- Platform on top of a robot's forearm for the unit that guides and pulls back the hose conduit.
- x runs forward from the elbow's axis, y sideways from the forearm's middle. The forearm has two flat pads, each 41 by 101 mm, centred at x = 20 and 330. Each has two M10 threads, at y = ±32.
- The hose unit stands on two sheet-metal feet. Their M8 screws are at x = 60 and 230, y = -65 and 110. Each foot is 220 mm wide, centred on y = 22.5.
- A conduit clamp with an M8 stud stands at (-5, 110) and holds the conduit 56 mm up.
- Unit and hoses weigh about 20 kg. Allow three times that for the arm's jerks.
- Weight here costs payload. Nothing below may be reached with a spanner once the tray is on.
- Needed yearly: 300.

No nut can be held from below, so every M8 screw needs its thread in the tray itself. That settles a flat plate thick enough to tap: 10 mm, a little over one diameter. In 6061 aluminium it weighs about a third of the same plate in steel. It is cut out, then drilled and tapped in a jig.

The outline is 430 by 240 mm, with 12 mm corners. It runs from x = -30, behind the conduit clamp, to 400, and from y = -90 to 150, so that both feet rest on it fully. It therefore overhangs the pads more on one side.

That overhang is safe. If all 600 N hung at y = 110, 60 mm beyond the pads, and only a 100 mm strip carried it, the stress would be 600 × 60 / 1,667 = 22 MPa. Four 11 mm holes take the M10 screws into the pads.

The model, in CadQuery:

```python
"""Dress tray."""

import cadquery as cq

CLEAR = {3: 3.4, 4: 4.5, 5: 5.5, 6: 6.6, 8: 9, 10: 11, 12: 13.5, 16: 17.5, 20: 22}


def grid(xs, ys):
    return [(x, y) for x in xs for y in ys]


TRAY_T = 10
TRAY_XS = (20, 330)
# Screws across the joint face, with their heads toward its z. All are class 12.9, with medium thread lock.
TRAY_BOLTS = grid(TRAY_XS, (-32, 32))
TRAY_CLAMP = (-5, 110)

result = (
    cq.Workplane("XY", origin=(-30, -90, 0))
    .box(430, 240, TRAY_T, centered=False)
    .edges("|Z")
    .fillet(12)
    .faces(">Z")
    .workplane(origin=(0, 0, TRAY_T))
    .pushPoints(TRAY_BOLTS)
    .hole(CLEAR[10])
    .faces(">Z")
    .workplane(origin=(0, 0, TRAY_T))
    .pushPoints([*grid((60, 230), (-65, 110)), TRAY_CLAMP])
    .hole(8)
)
```
